A spraying drone holds each of its two nozzles out to the side on an arm that a person folds up for transport. Its pivot is a 5 mm bolt in a fork 14 mm wide, with a 1 mm nylon washer, 10 mm across, on each side; disc springs press the washers on the arm with 660 N, through a bush that slides in one cheek and takes up the tube's tolerance; the fork's floor lies 6 mm below the bolt's centre and must stop the arm level, without catching it as it turns. The nozzle hangs 330 mm from the pivot on an 8 mm stem, weighs 30 g with its fittings, and must stay put at three times its weight; the yearly number is 400, in constant contact with spray.

The fork leaves 12 mm for the arm, and its floor lies 6 mm below the pivot, so a 12 mm square tube lands flat on the floor. A round tube would touch it along one line and give the nozzle no flat seat.

With a 1.5 mm wall the tube weighs about 60 g. At three times their weight, tube and nozzle bend it with about 0.6 N m, which is 3 MPa in the full section. The washers hold it against that: 660 N on two faces, at a mean radius of 3.9 mm and a friction coefficient of 0.15, give about 0.8 N m. The same 660 N presses on the side walls round the pivot. Each half of it acts about 2 mm from the wall above or below, which makes 660 N mm; the side wall would have to bend along some 13 mm in all, at its middle and its edge, and gives way only at about 1200 N mm with a yield strength of 170 MPa.

The heel is rounded to 5.5 mm about the pivot, so it clears the floor by 0.5 mm while turning. The full height begins 4 mm beyond the pivot. The pivot hole is 5.2 mm. An 8.2 mm hole at 330 mm passes the nozzle's stem through both walls, and the tube ends 12 mm further out.

6063-T6 is sold in this section. It is sawn, milled at the heel and drilled in a jig.

CAD program (FreeCAD, mm):

```python
"""Boom. Along x from its pivot, as it lies when let down."""

import FreeCAD as App
import Part
from FreeCAD import Vector

BOOM, BOOM_WALL, BOOM_L, BOOM_TAIL_R, BOOM_NECK, BOOM_PIVOT = 12, 1.5, 342, 5.5, 4, 5.2  # wall, heel and pivot
NOZZLE_X = 330
NOZZLE_HOLE = 8.2

side = -BOOM / 2
outline = Part.makePolygon([
    Vector(0, side, -BOOM_TAIL_R),
    Vector(BOOM_NECK, side, -BOOM / 2),
    Vector(BOOM_L, side, -BOOM / 2),
    Vector(BOOM_L, side, BOOM / 2),
    Vector(BOOM_NECK, side, BOOM / 2),
    Vector(0, side, BOOM_TAIL_R),
])
heel = Part.Arc(
    Vector(0, side, BOOM_TAIL_R),
    Vector(-BOOM_TAIL_R, side, 0),
    Vector(0, side, -BOOM_TAIL_R),
).toShape()
profile = Part.Face(Part.Wire([heel] + outline.Edges))
boom = profile.extrude(Vector(0, BOOM, 0))

pivot = Part.makeCylinder(BOOM_PIVOT / 2, BOOM + 2, Vector(0, side - 1, 0), Vector(0, 1, 0))
boom = boom.cut(pivot)

inside = BOOM - 2 * BOOM_WALL
bore = Part.makeBox(3 * BOOM_L, inside, inside, Vector(-1.5 * BOOM_L, -inside / 2, -inside / 2))
boom = boom.cut(bore)

nozzle = Part.makeCylinder(NOZZLE_HOLE / 2, BOOM + 2, Vector(NOZZLE_X, 0, -BOOM / 2 - 1))
boom = boom.cut(nozzle)

result = boom.removeSplitter()
Part.show(result)
```
